The belt's two ends are clamped in a pocket in the top of a moving carriage. We need a lid that closes this pocket and stops the clamps from tipping up.

Measure from the centre of the recess that takes the lid, at its floor. The recess is 41 mm wide, 3.5 mm deep, and open at both ends of the 105 mm carriage. It has M3 threads at x ±44.5, y ±13. The pocket below is 72 x 37.8 mm.

Tools and plates bolt flat across the top of the recess, so nothing may stand above 3.5 mm. The belt pulls below the tension screws, and this lifts each clamp's outer end, at x ±30, with about 54 N.

Seven go into each machine, 700 a year. It works indoors.

The same shape runs the whole length, so I extrude it in 6063-T6, saw it at 105 mm and drill four holes.

Height is scarce. At the screws the lid is 1.5 mm thick, and an M3 button head adds 1.65 mm. That makes 3.15 mm, inside the 3.5 mm recess.

Between the two rows of heads there is room for more metal, so a ridge 17 mm wide at its top brings the middle to 3 mm. It gives the stiffness: two loads of 54 N, each 14.5 mm from its screws, bend the lid with 780 N mm. The ridge alone, as a 17 x 3 mm bar, carries that at about 31 MPa.

The width of 40.3 mm leaves 0.35 mm at each side, so the lid drops in without fitting.

The part in CadQuery (millimetres):

```python
"""Carriage lid."""

import cadquery as cq

CLEAR = {3: 3.4, 4: 4.5, 5: 5.5}
CARRIAGE_L = 105
LID_W, LID_T, LID_RIDGE_W, LID_RIDGE, LID_X, LID_Y = 40.3, 1.5, 17, 1.5, 44.5, 13


def both_halves(half):
    return [*half, *[(-y, z) for y, z in reversed(half)]]


lid_section = both_halves([
    (LID_W / 2, 0),
    (LID_W / 2, LID_T),
    (LID_RIDGE_W / 2 + LID_RIDGE, LID_T),
    (LID_RIDGE_W / 2, LID_T + LID_RIDGE),
])

lid = (
    cq.Workplane("YZ")
    .polyline(lid_section)
    .close()
    .extrude(CARRIAGE_L / 2, both=True)
    .faces("<Z")
    .workplane(origin=(0, 0, 0))
    .rarray(2 * LID_X, 2 * LID_Y, 2, 2)
    .hole(CLEAR[3])
)

result = lid
```
